- Holds stator, front shaft bearing and shaft seal of a robot joint and carries off heat; 3,000 a year.
- Zero: front seating face; plus is forward.
- Adapter plate: bore 68 H6, 5.2 deep, sealed by a 66.5 × 1 O-ring; M3 through-screws on 84 circle, 11.25° + 22.5°k, none at 146.25° and 213.75°.
- Ahead: a gear cup, 49.4 inside; a cam turns in it from +14.5.
- Seal 40 × 5, rear face +6.5. Bearing 42 × 7, front face +5.5, pushed forward by 160 N.
- Stator: 60 h7, −10.5 to −30.5; 1.2 N m, up to 80 °C. Windings: 56 across, 4.5 beyond each end.
- End shield at −47.5: spigot 60.96, 1.5 high; M3 on 86 and M2 on 66 circle, all at 45° + 90°k.
- Motor leads are threaded at 180° through a rear opening 16 × 10. Its cover seats 38 from the axis, with M3 screws 23.5 to either side at −42.5.

At this volume a die pays for lugs, bosses and notch, so the housing is cast in A380, which also conducts heat well. Seats, faces, the O-ring groove and holes are machined; stator and bearing seats are bored in one chucking to keep the air gap even.

The stator is shrunk in for grip and heat flow. A 59.92 seat, which may be 0.02 smaller, gives 0.05 to 0.10 of interference. At most, hoop stress is 71,000 × 0.10 / 60 = 118 MPa. At 80 °C aluminium outgrows steel by 0.035, and 0.015 remains. The 3 mm wall then presses with about 1.8 MPa and holds some 30 N m, far above 1.2.

A 46 mm boss reaches into the gear cup and holds the seal. This uses length that the gear already occupies. The bearing sits behind the cup, in the front wall and a 49 mm boss at the wall's back, with a 1 mm lip between seal and bearing as the bearing's stop.

Barrel and lugs widen toward the front by 0.6° of draft. Two side bosses with milled flats carry the lead cover.

The model, in CadQuery:

```python
"""Motor housing. Die casting with the seats of stator, front bearing and shaft seal.

The model's z = 0 is the front seating face. A name that ends in _AT is a station measured from the joint's output face, 42.5 ahead of it.
"""

import math
import cadquery as cq

TIGHT = 0.01  # taken off the bearing seat and added to the nose, both turned to grade 6, so that hardly any play takes the gear off centre
SHRINK = 0.08
EDGE = 0.3  # edge break
LEAD_IN = 0.5
ROUND, CAST_R = "round", 1  # blended corners of the castings
PITCH = {2: 0.4, 2.5: 0.45, 3: 0.5, 4: 0.7}
CLEAR = {2: 2.2, 2.5: 2.7, 3: 3.4, 4: 4.5}
RUN_OUT = 1.6  # pitches of core hole below a thread
O_GROOVE_W = 1.4
O_GROOVE_DEEP = 0.75
SENSOR_T = 14
RING_AT = -SENSOR_T
RING_W = 19.5
BRIM_PCD, BRIM_ANGLES = 84, [22.5 * (k + 0.5) for k in range(16) if k not in (6, 9)]  # none at the two bosses for the lead cover
PLATE_AT = RING_AT - RING_W
PLATE_T = 9
DRAFT = 1
HOUSING_AT, HOUSING_L = PLATE_AT - PLATE_T, 47.5
EAR_PCD = 86
EAR_ANGLES = [45 + 90 * k for k in range(4)]
EAR_THREAD = 7
LUG_W, LUG_TIP_R, LUG_DRAFT = 5.2, 46.3, 0.6
FOOT_D, FOOT_T, NOSE_D, NOSE_H, NOSE_GROOVE_Z, WALL_T = 95, 3, 68, 5, 3.5, 3.5
BARREL_D, BARREL_MOUTH = 65.6, 61
BOSS_D, BOSS_H, BOSS_BACK_D, BOSS_LIP_D = 46, 11.8, 49, 38
SIDE_X, SIDE_Y, SIDE_W, SIDE_L, SIDE_SCREW_AT, SIDE_THREAD = 38, 23.5, 5.4, 8.4, -85, 6
NOTCH_W, NOTCH_L = 16, 10  # for threading the motor leads
LEAD_COVER_W = 12
STATOR_D = 60
STACK_L = 20
STACK_AT = -53
BALL_D = 42
BALL_W = 7
FRONT_BEARING_AT = -37
SHAFT_SEAL_D, SHAFT_SEAL_W = 40, 5
SHIELD_PCD, SHIELD_THREAD = 66, 4  # M2 screws hold the end shield against the bearings' 160 N while the M3 screws are out


def polar(radius, angle):
    return radius * math.cos(math.radians(angle)), radius * math.sin(math.radians(angle))


def bolt_circle(pcd, angles):
    return [polar(pcd / 2, a) for a in angles]


def lean(length, angle=DRAFT):
    """How far a drafted wall leans over a length."""
    return length * math.tan(math.radians(angle))


def core(size):
    return size - PITCH[size]


def around(radius, angles):
    """Places on a circle, each with its x along the radius."""
    return [cq.Location((0, 0, 0), (0, 0, 1), a) * cq.Location((radius, 0, 0)) for a in angles]


def broken(corners):
    """The points (r, z) of a section whose corners (r, z, chamfer) are chamfered; a corner (r, z, ROUND) is left to section()."""
    points = []
    for before, (r, z, *cut), after in zip(corners[-1:] + corners, corners, corners[1:] + corners):
        if cut in ([], [ROUND]):
            points.append((r, z))
            continue
        for other in (before, after):
            share = cut[0] / math.dist((r, z), other[:2])
            points.append((r + (other[0] - r) * share, z + (other[1] - z) * share))
    return points


def section(corners):
    """Half section of a round piece."""
    points = broken(corners)
    cast = [c[:2] for c in corners if c[2:] == (ROUND,)]
    return (
        cq.Sketch()
        .polygon(points + points[:1])
        .vertices()
        .filter(lambda v: any(math.dist(c, v.toTuple()[:2]) < 0.01 for c in cast))
        .fillet(CAST_R)
    )


def band(bore, d, front, back):
    return [(bore / 2, front), (d / 2, front), (d / 2, back), (bore / 2, back)]


def o_groove(d, z):
    """Groove for a 1 mm cord in a spigot, from its front flank at z."""
    return band(d - 2 * O_GROOVE_DEEP, d + 1, z, z - O_GROOVE_W)


def tapped_hole(part, plane, points, size, depth):
    """Blind threads with the core holes that the tap needs below them."""
    places = cq.Workplane(plane)
    part = part.copyWorkplane(places).pushPoints(points).cskHole(size, size + 0.2, 90, depth)
    return part.copyWorkplane(places).pushPoints(points).hole(core(size), depth + RUN_OUT * PITCH[size])


BOSS_SEAL_Z, BOSS_BEARING_Z = BOSS_H - SHAFT_SEAL_W - EDGE, FRONT_BEARING_AT - HOUSING_AT
BOSS_BACK_Z, WALL_Z = BOSS_BEARING_Z - BALL_W - LEAD_IN, NOSE_H - WALL_T
STACK_Z, STEP_Z = STACK_AT - HOUSING_AT, STACK_AT - HOUSING_AT - STACK_L - 1
WINDING_ROOM_D, STATOR_SEAT_D, FRONT_SEAT_D = STATOR_D - 1.6, STATOR_D - SHRINK, BALL_D - TIGHT
SIDE_PLANE = cq.Plane((-SIDE_X, 0, SIDE_SCREW_AT - HOUSING_AT), (0, 1, 0), (-1, 0, 0))
BACK_PLANE = cq.Plane((0, 0, -HOUSING_L), (1, 0, 0), (0, 0, -1))
SIDE_STOCK = 0.3
HOUSING_SECTION = [
    (SHAFT_SEAL_D / 2, BOSS_H, LEAD_IN), (BOSS_D / 2, BOSS_H), (BOSS_D / 2 + lean(BOSS_H - NOSE_H, 3), NOSE_H, ROUND), ((NOSE_D + TIGHT) / 2, NOSE_H, LEAD_IN),
    ((NOSE_D + TIGHT) / 2, 0), (FOOT_D / 2, 0), (FOOT_D / 2 - lean(FOOT_T, 3), -FOOT_T), (BARREL_D / 2 + lean(HOUSING_L - FOOT_T, LUG_DRAFT), -FOOT_T, ROUND),
    (BARREL_D / 2, -HOUSING_L), (BARREL_MOUTH / 2, -HOUSING_L, LEAD_IN), (BARREL_MOUTH / 2, STEP_Z - 1), (STATOR_SEAT_D / 2, STEP_Z), (STATOR_SEAT_D / 2, STACK_Z),
    (WINDING_ROOM_D / 2, STACK_Z), (WINDING_ROOM_D / 2 - lean(WALL_Z - STACK_Z, 1.5), WALL_Z, ROUND), (BOSS_BACK_D / 2 + lean(WALL_Z - BOSS_BACK_Z, 3), WALL_Z, ROUND),
    (BOSS_BACK_D / 2, BOSS_BACK_Z), (FRONT_SEAT_D / 2, BOSS_BACK_Z, LEAD_IN), (FRONT_SEAT_D / 2, BOSS_BEARING_Z), (BOSS_LIP_D / 2, BOSS_BEARING_Z),
    (BOSS_LIP_D / 2, BOSS_SEAL_Z), (SHAFT_SEAL_D / 2, BOSS_SEAL_Z)]


def from_axis(vertex):
    return math.hypot(vertex.X, vertex.Y)


def housing_lugs(z):
    """Section at z through the four lugs, two of them with a boss for the lead cover; they grow toward the foot by the draft."""
    grow, root = lean(z + HOUSING_L, LUG_DRAFT), BARREL_D / 2 - 1.5
    tip = LUG_TIP_R + grow
    lug = tip - root, LUG_W + 2 * grow
    boss_l = SIDE_L + SIDE_STOCK + 2 * grow
    boss_x = -SIDE_X - SIDE_STOCK - grow + boss_l / 2
    return (
        cq.Sketch()
        .push(around((root + tip) / 2, EAR_ANGLES[1:3]))
        .rect(*lug)
        .reset()
        .push([(boss_x, -SIDE_Y), (boss_x, SIDE_Y)])
        .rect(boss_l, SIDE_W + 2 * grow)
        .reset()
        .clean()
        .vertices()
        .filter(lambda v: BARREL_D / 2 < from_axis(v) < LUG_TIP_R - 2)
        .fillet(0.6)
        .reset()
        .push(around((root + tip) / 2, [EAR_ANGLES[0], EAR_ANGLES[3]]))
        .rect(*lug)
        .reset()
        .vertices()
        .filter(lambda v: from_axis(v) > LUG_TIP_R)
        .fillet(1.2 + grow)
        .reset()
    )


def housing_casting(corners, back):
    """The barrel on the given half section, with lugs that end at z = back and the notch for the motor leads."""
    casting = cq.Workplane("XZ").placeSketch(section(corners)).revolve(360, (0, 0, 0), (0, 1, 0))
    front = 1 - FOOT_T
    for lug in housing_lugs(front):
        foot_end = lug.outerWire()
        back_end = foot_end.offset2D(-lean(front - back, LUG_DRAFT), "intersection")[0]
        ends = [foot_end.moved(cq.Location((0, 0, front))), back_end.moved(cq.Location((0, 0, back)))]
        casting = casting.union(cq.Workplane(obj=cq.Solid.makeLoft(ends, True)))
    notch = (
        cq.Workplane("XY", origin=(-BARREL_D / 2, 0, NOTCH_L - HOUSING_L))
        .rect(NOTCH_W, NOTCH_W)
        .extrude(-NOTCH_L - 2, taper=-2 * DRAFT)
    )
    return casting.cut(notch)


housing = housing_casting(HOUSING_SECTION, -HOUSING_L)
housing = housing.cut(
    cq.Workplane("XZ").polyline(o_groove(NOSE_D, NOSE_GROOVE_Z)).close().revolve(360, (0, 0, 0), (0, 1, 0))
)
housing = housing.cut(  # flats for the lead cover
    cq.Workplane("XY", origin=(-SIDE_X - 2, 0, -HOUSING_L))
    .box(2, 2 * SIDE_Y + 2 * SIDE_W, LEAD_COVER_W + 1, centered=(False, True, False))
)
housing = tapped_hole(housing, SIDE_PLANE, [(-SIDE_Y, 0), (SIDE_Y, 0)], 3, SIDE_THREAD)
housing = tapped_hole(housing, BACK_PLANE, bolt_circle(EAR_PCD, EAR_ANGLES), 3, EAR_THREAD)
housing = tapped_hole(housing, BACK_PLANE, bolt_circle(SHIELD_PCD, EAR_ANGLES), 2, SHIELD_THREAD)
housing = (
    housing.copyWorkplane(cq.Workplane("XY"))
    .pushPoints(bolt_circle(BRIM_PCD, BRIM_ANGLES))
    .hole(CLEAR[3], FOOT_T)
)

result = housing
```
